A small filming quadcopter needs a cover that also carries its camera, recorder and video transmitter. Positions are from the craft's centre on the floor, x forward, z up, in mm.

- Camera head 19 wide, M2 thread each side, tilt axis across the craft at x = 39.3, z = 35. It tilts from level to at least 35° up, set by hand. Its lens filter is 11 wide.
- Recorder stack: M2 holes on a 20 square centred at x = 9.5, top face at z = 35.3. It gives off 3 W.
- Transmitter plate: top at z = 26.5, two 1.4 tapping screws at (-38.7, ±2.7).
- Frame seats: (55, ±6.3) at z = 15.5, screwed from below; (-8.2, ±8.2) at z = 31.5, screwed from above, 2 mm tapping screws with 3.8 heads.
- Four propellers, 51 across, turn about (±30, ±30); their screw heads reach z = 21.2. The cover overhangs them and must stay clear.
- Nothing above z = 60. A 30 N knock on the roof. 5,000 a year.

I make it a nylon moulding with a 1.1 mm wall: tough in a knock, and not softened by a warm recorder. A core forms the inside, and three slides form the cheeks and nose, where there are openings.

Inside, the cheeks have flats 19 mm apart at the tilt axis. About 1 mm of wall is left under each screw head, so tightening draws the cheeks on to the camera. Two lugs stop the head at level. The nose window is 12.6 mm wide, 0.8 mm clear of the filter on each side.

Bosses hang from the roof for the recorder and the transmitter plate. Two wells of 4.1 mm bore let the rear screw heads down to a 1.5 mm floor on the frame. In front, two round rails run down past the lenses and end in the feet.

A forward scoop, roof slots and cheek windows let air through to the recorder. How much the openings weaken the roof under 30 N must be tested.

CAD program (build123d, mm):

```python
"""Canopy."""

import functools
import math
from build123d import *

DRAFT = 1
UP = (Align.CENTER, Align.CENTER, Align.MIN)
DOWN = (Align.CENTER, Align.CENTER, Align.MAX)
SIDES = (-1, 1)
PILOT_14 = 1.1
PILOT_2 = 1.55
PILOT_DEPTH = 4.8
STAY_AT = 11.6
STAY_Z = 31.5
FOOT_X, FOOT_Y, FOOT_Z, FOOT_D = 55, 6.3, 15.5, 4.2
CLEAR_2 = 2.2
WALL = 1.1
LEAN, LEAN_Z = 0.05, 30  # the flanks lean in from this height; they also widen below it
PLAN = [(-52, 4.2), (-47, 5.6), (-40, 7.8), (-30, 11.2), (-18, 14.5), (-6, 16.7), (6, 17.5), (16, 17.3), (23, 15.9), (31, 13.3), (39, 11.2),
        (47, 9.4), (53, 8.4), (60, 7.6)]  # x, half width
ROWS = [
    (-50, 33.4, -50, 14, 0.9, 1.5),
    (-40, 33.7, -40, 14, 2.0, 1.7),
    (-29, 35.8, -29, 14, 4.1, 2.0),
    (-18, 39.2, -18, 14, 6.5, 2.4),
    (-7, 42.9, -7, 14, 7.7, 2.8),
    (4, 46.2, 4, 14, 7.6, 3.0),
    (15, 49.2, 15, 14, 6.7, 3.0),
    (25, 51.5, 23, 14, 6.0, 3.0),
    (34, 53.1, 28.5, 14, 7.0, 3.0),
    (42.3, 52.4, 32.5, 14, 7.0, 2.8),
    (48.2, 47.1, 35.5, 14, 4.4, 2.4),
    (51.8, 39.2, 38, 13.6, 2.6, 2.2),
    (53.9, 30.5, 40, 13, 1.5, 2.0),
    (54.9, 21.8, 41.5, 12, 1.0, 1.8),
    (55.4, 13, 42.5, 10.5, 0.8, 1.8),
]
SKIRT = [(-47.3, 32.2), (-43, 30.6), (-36, 28.5), (-27, 27), (-16, 27), (-7.5, 28.7), (-1, 32.6), (4, 36), (9, 36.3), (15.4, 34.3), (22, 32.2),
         (30, 30.6), (37.5, 29.6), (42.5, 27.5), (47, 25), (51, 22.6), (53.4, 19.5)]
CHEEK = [
    ([(22.6, 45.2), (33.5, 45), (40.4, 41.4), (40, 38.8), (36.9, 37.6), (35, 32.6)], 0.9),
    ([(35.4, 45.5), (39.4, 45.7), (39.2, 43.3)], 0.3),
    ([(45.8, 40), (42.4, 31.6), (50.9, 25.8), (50.2, 33.5)], 1.3),
]
PIVOT_X, PIVOT_Z, PIVOT_SEAT_Y, PIVOT_SEAT_D, PIVOT_PAD_W = 39.3, 35, 10.5, 4.2, 5
NOSE_W, NOSE_Z0, BROW_X, BROW_R = 12.6, 25.2, 40.3, 4.5
ARCH_W, ARCH_Z = 8.6, 23
ARCH_FROM = 51
LUG_X, LUG_Y, LUG_Z, LUG_L = 42.7, 7, 40, 1.6  # stops the camera at level
FOOT_WEB = [(53, FOOT_Z), (FOOT_X, FOOT_Z), (54.7, 20), (53.9, 25), (53.1, 29), (52.7, 29)]
RAIL = [(35, 4.8, 50.2, 0.8), (41.5, 6.2, 49.2, 1.3), (46.6, 7, 44.8, 1.5), (50.2, 7.3, 38, 1.6), (52.7, 7.3, 30, 1.6), (54.3, 6.9, 22.5, 1.6),
        (55, 6.4, 17, 1.5)]  # x, y, z, radius
SLIT = [(27.6, 6.4), (35, 6.6), (42.5, 8.0), (35, 8.4)]
SLIT_RIM = [(26, 6.2), (33, 6.9), (41, 8.3), (33, 9)]  # the sunk lid round each slit
SEAM, SEAM_W, SEAM_DEPTH = [(22.9, 45), (22.3, 31)], 0.3, 0.15  # down each cheek from its window: x, z
HEX_BIG, HEX_SMALL = 3.3, 2.1  # across corners
BIG_HEXES = [(6.6, 8.6), (12, 8.6), (4.1, 12.9), (9.2, 12.9), (14.3, 12.9)]
SMALL_HEXES = [(-15.3, 5.3), (-17.5, 7.3), (-19.7, 9.4), (-18.9, 4.4), (-21.5, 6.6), (-29.7, 5.3), (-31.9, 7.4)]
CHEVRON_X, CHEVRON_PITCH, CHEVRON_HALF, CHEVRON_SWEEP, CHEVRON_W = 4, 5.9, 4.6, 4.2, 1.9
GROOVES = [[(9.7, 0), (1.9, 9.3), (-5, 10.2)], [(9.7, 0), (15.7, 9.6), (22.9, 10.1)]]
GROOVE_W, GROOVE_DEPTH = 1.3, 0.35
SCOOP = [(12.5, 48.3, 0.6), (16, 49.9, 4.6), (19.6, 50.9, 5.4)]  # x, top, half width
INTAKE_X, INTAKE = 20.6, (2.8, 10.4)
FORK = [(-17.3, 0), (-26, 2.1), (-38, 3.1), (-51, 4.3)]
TAIL_X, TAIL_Y, TAIL_Z, TAIL_BOSS_D, BRIDGE_W = -38.7, 2.7, 26.5, 3.2, 3.2
WELL_XY = STAY_AT / math.sqrt(2)
WELL_D, WELL_WALL, WELL_FLOOR = 4.1, 0.8, 1.5
REC_X = 9.5
REC_HOLES = 20
REC_T = 1
REC_Z0, REC_GAP = 30.3, 3  # gap
REC_Z1 = REC_Z0 + REC_T + REC_GAP
REC_BOSS_D = 4
REC_POINTS = [(REC_X + a * REC_HOLES / 2, b * REC_HOLES / 2) for a in SIDES for b in SIDES]
CAM_W = 19


def taper(height):
    return height * math.tan(math.radians(DRAFT))


def turned(points):
    """A solid of revolution about z from (radius, z) corners."""
    with BuildPart() as part:
        with BuildSketch(Plane.XZ):
            with BuildLine():
                Polyline(*points, close=True)
            make_face()
        revolve(axis=Axis.Z)
    return part.part


def drafted_pin(d, z0, z1):
    """A round boss or core pin that is d across at z0 and grows toward z1."""
    return turned([(0, z0), (d / 2, z0), (d / 2 + taper(abs(z1 - z0)), z1), (0, z1)])


def pilot(d, mouth, floor):
    """A moulded hole that is d across half way down."""
    return drafted_pin(d - taper(abs(floor - mouth)), floor, mouth)


def outline(points, radius=0):
    with BuildSketch() as sketch:
        with BuildLine():
            Polyline(*points, close=True)
        make_face()
        if radius:
            fillet(sketch.vertices(), radius)
    return sketch.sketch


def upright(face, z0, z1):
    """A plan outline drawn up from z0 to z1."""
    return extrude(Plane.XY.offset(z0) * face, z1 - z0, dir=(0, 0, 1), mode=Mode.PRIVATE)


def across(face, half=30):
    """A side outline (x, z) drawn through the craft."""
    return extrude(Plane.XZ * face, half, both=True, mode=Mode.PRIVATE)


def both_sides(points):
    """A half outline (x, y), with its mirror image across the centre line."""
    return points + [(x, -y) for x, y in points[::-1] if y]


def half_width(x, z):
    """Half the canopy's width, on a smooth curve through PLAN."""
    k = min(max(sum(x > p[0] for p in PLAN) - 1, 0), len(PLAN) - 2)
    slope = lambda i: (PLAN[min(i + 1, len(PLAN) - 1)][1] - PLAN[max(i - 1, 0)][1]) / (PLAN[min(i + 1, len(PLAN) - 1)][0] - PLAN[max(i - 1, 0)][0])
    (x0, y0), (x1, y1) = PLAN[k], PLAN[k + 1]
    t, h = (x - x0) / (x1 - x0), x1 - x0
    y = (1 + 2 * t) * (1 - t) ** 2 * y0 + t * (1 - t) ** 2 * h * slope(k) + t * t * (3 - 2 * t) * y1 + t * t * (t - 1) * h * slope(k + 1)
    return y * (1 - LEAN * (z - LEAN_Z) / 12)


def canopy_section(k, inset):
    """Crowned roof, round shoulders and flanks of row k, inset inside the skin."""
    x, z, x_low, z_low, drop, blend = ROWS[k]
    before, after = ROWS[max(k - 1, 0)], ROWS[min(k + 1, len(ROWS) - 1)]
    along = Vector(after[0] - before[0], 0, after[1] - before[1]).normalized()
    past = along * inset * ((k == len(ROWS) - 1) - (k == 0))
    crown = Vector(x, 0, z) + Vector(along.Z, 0, -along.X) * inset + past
    way = (Vector(x_low, 0, z_low) + past - crown).normalized()
    depth = (Vector(x_low, 0, z_low) + past - crown).length + inset
    drop, blend = drop * (1 - 0.05 * inset), blend - 0.4 * inset

    def flank(down):
        p = crown + way * down
        return Vector(p.X, half_width(p.X, p.Z) - 1.03 * inset, p.Z)

    wall = [flank(drop + blend + (depth - drop - blend) * i / 4) for i in range(5)]
    side = Edge.make_spline(wall, parameters=[0, 1, 2, 3, 4])
    corner = wall[0] - side.tangent_at(0) * blend
    eave = Vector(corner.X, 0, corner.Z)
    peak = crown * 2 - eave
    roof_end = corner + (peak - corner).normalized() * blend
    top = crown * 2 - Vector(roof_end.X, 0, roof_end.Z)
    corner_in = roof_end + (roof_end - top).normalized() * blend
    flip = lambda p: Vector(p.X, -p.Y, p.Z)
    shoulder = [roof_end, (roof_end + corner_in * 2) / 3, (wall[0] + corner * 2) / 3, wall[0]]
    return Wire([
        Edge.make_spline([flip(p) for p in wall[::-1]], parameters=[0, 1, 2, 3, 4]),
        Edge.make_bezier(*[flip(p) for p in shoulder[::-1]]),
        Edge.make_bezier(flip(roof_end), top, roof_end),
        Edge.make_bezier(*shoulder),
        side,
        Edge.make_line(wall[-1], flip(wall[-1])),
    ])


@functools.cache
def canopy_skin(inset=0):
    return Solid.make_loft([canopy_section(k, inset) for k in range(len(ROWS))])


@functools.cache
def canopy_room():
    """The inside. At each pivot it is flat and as wide as the camera, with a lug ahead."""
    flats = Pos(PIVOT_X, 0, PIVOT_Z + PIVOT_PAD_W / 2) * Box(PIVOT_PAD_W, CAM_W, 12, align=DOWN, mode=Mode.PRIVATE)
    pads = [Pos(PIVOT_X, s * (CAM_W / 2 + 2), PIVOT_Z + 5) * Box(PIVOT_PAD_W, 4, 16, mode=Mode.PRIVATE) for s in SIDES]
    lug = outline([(LUG_X, LUG_Y), (LUG_X + LUG_L, LUG_Y), (LUG_X + LUG_L, LUG_Y + 4), (LUG_X, LUG_Y + 4)])
    lug = extrude(Plane.XY.offset(LUG_Z) * lug, 10, dir=(0, 0, 1), taper=-DRAFT, mode=Mode.PRIVATE)
    return canopy_skin(WALL).fuse(flats).cut(*pads, lug, lug.mirror(Plane.XZ))


def rail(side):
    spots = [Vector(x, side * y, z) for x, y, z, _ in RAIL]
    ways = [spots[min(k + 1, len(spots) - 1)] - spots[max(k - 1, 0)] for k in range(len(spots))]
    return Solid.make_loft([Wire.make_circle(r[3], Plane(p, x_dir=Vector(w.Z, 0, -w.X), z_dir=w)) for p, w, r in zip(spots, ways, RAIL)])


def scoop():
    rib = lambda x, top, half: Wire.make_polygon([(x, -half - 2, top - 3), (x, -half, top - 0.02 * half * half), (x, 0, top),
            (x, half, top - 0.02 * half * half), (x, half + 2, top - 3)])
    return Solid.make_loft([rib(*row) for row in SCOOP], ruled=True)


@functools.cache
def nose_window():
    """The lens opening, drawn forward out of the nose."""
    with BuildSketch(Plane.YZ.offset(BROW_X - 1)) as front:
        with Locations((0, NOSE_Z0)):
            Rectangle(NOSE_W, 32, align=(Align.CENTER, Align.MIN))
        fillet(front.vertices().group_by(Axis.Y)[0], NOSE_W / 2 - 0.4)
    with BuildSketch() as plan:
        with Locations((BROW_X, 0)):
            Rectangle(40, NOSE_W, align=(Align.MIN, Align.CENTER))
        fillet(plan.vertices().group_by(Axis.X)[0], BROW_R)
    return extrude(front.sketch, 40, mode=Mode.PRIVATE) & upright(plan.sketch, 0, 60)


def nose_arch():
    with BuildSketch(Plane.YZ.offset(ARCH_FROM)) as arch:
        with Locations((0, ARCH_Z)):
            Rectangle(ARCH_W, 15, align=(Align.CENTER, Align.MAX))
        fillet(arch.vertices().group_by(Axis.Y)[-1], 3)
    return extrude(arch.sketch, 30, mode=Mode.PRIVATE)


def skirt_cut():
    """All that lies under the flanks' lower edge."""
    first, last = SKIRT[0], SKIRT[-1]
    with BuildSketch() as under:
        with BuildLine():
            Spline(*SKIRT)
            Polyline(last, (62, last[1]), (62, 0), (-60, 0), (-60, 36), (first[0], 36), first)
        make_face()
    return across(under.sketch)


def almond(points, side):
    with BuildSketch() as eye:
        with BuildLine():
            rear, inner, front, outer = [(x, side * y) for x, y in points]
            ThreePointArc(rear, inner, front)
            ThreePointArc(front, outer, rear)
        make_face()
    return eye.sketch


def roof_openings():
    with BuildSketch() as vents:
        for s in SIDES:
            with Locations(*[(x, s * y) for x, y in BIG_HEXES]):
                RegularPolygon(HEX_BIG / 2, 6, rotation=30)
            with Locations(*[(x, s * y) for x, y in SMALL_HEXES]):
                RegularPolygon(HEX_SMALL / 2, 6)
            add(almond(SLIT, s))
        for k in range(3):
            tip = CHEVRON_X - k * CHEVRON_PITCH
            add(outline([(tip, 0), (tip - CHEVRON_SWEEP, CHEVRON_HALF), (tip - CHEVRON_SWEEP - CHEVRON_W, CHEVRON_HALF), (tip - CHEVRON_W, 0),
                         (tip - CHEVRON_SWEEP - CHEVRON_W, -CHEVRON_HALF), (tip - CHEVRON_SWEEP, -CHEVRON_HALF)]))
        with Locations((INTAKE_X, 0)):
            RectangleRounded(*INTAKE, 0.6)
        add(outline(both_sides(FORK)))
        with Locations((TAIL_X, 0)):
            Rectangle(BRIDGE_W, 12, mode=Mode.SUBTRACT)
    return upright(vents.sketch, 29, 60)


def roof_grooves():
    with BuildSketch() as cross:
        for s in SIDES:
            add(almond(SLIT_RIM, s))
            for line in GROOVES:
                for (x0, y0), (x1, y1) in zip(line, line[1:]):
                    with Locations(((x0 + x1) / 2, s * (y0 + y1) / 2)):
                        SlotCenterToCenter(math.hypot(x1 - x0, y1 - y0), GROOVE_W, rotation=math.degrees(math.atan2(s * (y1 - y0), x1 - x0)))
    return upright(cross.sketch, 38, 60) - canopy_skin().moved(Pos(0, 0, -GROOVE_DEPTH))


def cheek_seams():
    line = outline([(x + SEAM_W / 2, z) for x, z in SEAM] + [(x - SEAM_W / 2, z) for x, z in SEAM[::-1]])
    return across(line) - canopy_skin(SEAM_DEPTH)


@functools.cache
def well_bores():
    """Two screw wells in the roof, with a clearance hole in each floor."""
    floor = STAY_Z + WELL_FLOOR
    bore = turned([(0, STAY_Z), (CLEAR_2 / 2, STAY_Z), (CLEAR_2 / 2, floor), (WELL_D / 2, floor), (WELL_D / 2 + taper(12), floor + 12),
                   (0, floor + 12)])
    return [bore.moved(Pos(-WELL_XY, s * WELL_XY)) for s in SIDES]


@functools.cache
def canopy_outside():
    """The canopy as a solid body, with all that is shaped from outside."""
    with BuildPart() as body:
        add(canopy_skin())
        add([rail(s) for s in SIDES])
        add(scoop())
        add(roof_grooves(), mode=Mode.SUBTRACT)
        add(cheek_seams(), mode=Mode.SUBTRACT)
        add(skirt_cut(), mode=Mode.SUBTRACT)
        for corners, radius in CHEEK:
            add(across(outline(corners, radius)), mode=Mode.SUBTRACT)
        add(nose_window(), mode=Mode.SUBTRACT)
        add(nose_arch(), mode=Mode.SUBTRACT)
        add(roof_openings(), mode=Mode.SUBTRACT)
        add(well_bores(), mode=Mode.SUBTRACT)
        with Locations(*[Plane((PIVOT_X, s * PIVOT_SEAT_Y, PIVOT_Z), z_dir=(0, s, 0)) for s in SIDES]):
            Cylinder(PIVOT_SEAT_D / 2, 3, align=UP, mode=Mode.SUBTRACT)
            Cylinder(CLEAR_2 / 2, 4, mode=Mode.SUBTRACT)
    return body.part


@functools.cache
def canopy_bosses():
    """What hangs from the roof: recorder bosses, screw wells and tail bosses"""
    with BuildPart() as bosses:
        with Locations(*REC_POINTS):
            add(drafted_pin(REC_BOSS_D, REC_Z1 + REC_T, 55))
        with Locations(*[(-WELL_XY, s * WELL_XY) for s in SIDES]):
            add(drafted_pin(WELL_D + 2 * WELL_WALL, STAY_Z, 55))
        with Locations(*[(TAIL_X, s * TAIL_Y) for s in SIDES]):
            add(drafted_pin(TAIL_BOSS_D - 0.2, TAIL_Z, 55))
        add(canopy_skin(WALL / 2), mode=Mode.INTERSECT)
        for x, y in REC_POINTS:
            with Locations((x, y, REC_Z1 + REC_T)):
                add(pilot(PILOT_2, 0, (PILOT_DEPTH - 0.3) * (2 if x > REC_X else 1)), mode=Mode.SUBTRACT)
        with Locations(*[(TAIL_X, s * TAIL_Y, TAIL_Z) for s in SIDES]):
            add(pilot(PILOT_14, 0, PILOT_DEPTH - 0.3), mode=Mode.SUBTRACT)
        add(well_bores(), mode=Mode.SUBTRACT)
    return bosses.part


@functools.cache
def foot_pilots():
    return [pilot(PILOT_2, 0, PILOT_DEPTH).moved(Pos(FOOT_X, s * FOOT_Y, FOOT_Z)) for s in SIDES]


@functools.cache
def canopy_feet():
    """The rails end in two round feet; a web runs from their backs up into the nose."""
    rings = [(FOOT_X, FOOT_Z, FOOT_D / 2), (FOOT_X - 0.1, FOOT_Z + 2.5, FOOT_D / 2 - 0.05), (FOOT_X - 0.9, FOOT_Z + 9, 1.35),
             (FOOT_X - 1.9, FOOT_Z + 15, 0.5)]
    with BuildPart() as feet:
        for s in SIDES:
            add(Solid.make_loft([Wire.make_circle(r, Plane((x, s * (FOOT_Y + (z - FOOT_Z) * 0.07), z))) for x, z, r in rings], ruled=True))
        add(across(outline(FOOT_WEB), FOOT_Y))
        add([nose_window(), nose_arch()], mode=Mode.SUBTRACT)
    return feet.part


with BuildPart() as canopy:
    add(canopy_outside())
    add(canopy_room(), mode=Mode.SUBTRACT)
    add([canopy_bosses(), canopy_feet()])
    add(foot_pilots(), mode=Mode.SUBTRACT)

result = canopy.part
```
